This part closes the open end of a hollow aluminium bar on a robot tool, and keeps a clamp from sliding off that end when a setter loosens it.

The bar fits a 30 mm square. Each face is a dovetail 22 mm wide and 4 mm high with 45 degree flanks, so there is an open notch at each corner. The clamp's hook runs in such a notch, and the cap has to stand in its way. Nothing may stick out past the 30 mm square, and at most 4 mm may be added to the bar's length.

For holding there are two round holes in the bar's end, 4.5 mm in diameter and 8 mm deep with a small lead-in, at (7.4, 7.4) and (-7.4, -7.4) mm from its axis. A light tap must seat the cap, and a hand push from the clamp must not dislodge it. Yearly need: 1,500.

A small cover with pegs, wanted in 1,500s, suits injection moulding, and PA6 is tough enough to be tapped in.

The plate is a 30 mm square with 4 mm cut off each corner. That line joins the tips of neighbouring dovetails, so the plate covers most of each notch and the clamp's hook meets it, while no sharp corner stands out. It is 2.5 mm thick with 1 degree of draft.

Two pegs, 6 mm long, enter the holes. A full press fit would depend on the moulded diameter to a few hundredths. The pegs are therefore loose at 4.4 mm, and each has four ribs, 0.4 mm wide, that reach 4.6 mm. Only the ribs are crushed, by 0.05 mm a side, and they taper over their last 1.5 mm so that they start easily. A hole of about 2.4 mm up each peg leaves a wall of about 1 mm, which avoids a sink mark on the face.

The part in build123d (millimetres):

```python
"""End cap."""

from math import radians, tan
from build123d import *

EDGE = 0.3  # broken edges and lead-ins
PROFILE = 30
RAIL_H = 4
PORT_AT = 7.4
SEAT_D = 4.5
CAP_T, CAP_DRAFT = 2.5, 1
PEG_L, PEG_D, PEG_CORE = 6, SEAT_D - 0.1, 2.4
RIB_W, RIB_D, RIB_LEAD = 0.4, SEAT_D + 0.1, 1.5  # only four narrow crush ribs press, so that a light tap seats the cap
PORTS = [(PORT_AT, PORT_AT), (-PORT_AT, -PORT_AT)]
UP = (Align.CENTER, Align.CENTER, Align.MIN)
DOWN = (Align.CENTER, Align.CENTER, Align.MAX)

with BuildPart() as ribs:
    Cylinder(RIB_D / 2, PEG_L - EDGE, align=UP)
    chamfer(ribs.edges().sort_by(Axis.Z)[-1], EDGE, RIB_LEAD, reference=ribs.faces().sort_by(Axis.Z)[-1])
    with BuildSketch():
        Rectangle(PROFILE, RIB_W)
        Rectangle(RIB_W, PROFILE)
    extrude(amount=PEG_L, mode=Mode.INTERSECT)
with BuildPart() as cap:
    with BuildSketch():
        Rectangle(PROFILE, PROFILE)
        chamfer(vertices(), RAIL_H)
    extrude(amount=-CAP_T, taper=CAP_DRAFT)
    fillet(cap.faces().sort_by(Axis.Z)[0].edges(), 0.5)
    with Locations(*PORTS):
        Cone(PEG_D / 2, PEG_D / 2 - PEG_L * tan(radians(CAP_DRAFT)), PEG_L, align=UP)
    fillet(cap.edges().filter_by(GeomType.CIRCLE).filter_by_position(Axis.Z, -0.01, 0.01), 0.6)
    chamfer(cap.edges().group_by(Axis.Z)[-1], EDGE)
    with Locations(*PORTS):
        add(ribs.part)
    with Locations(*[(x, y, PEG_L) for x, y in PORTS]):
        Cone(PEG_CORE / 2, PEG_CORE / 2 + 0.1, PEG_L + 0.5, align=DOWN, mode=Mode.SUBTRACT)
    fillet(cap.edges(Select.LAST).group_by(Axis.Z)[0], 0.6)

result = cap.part
```
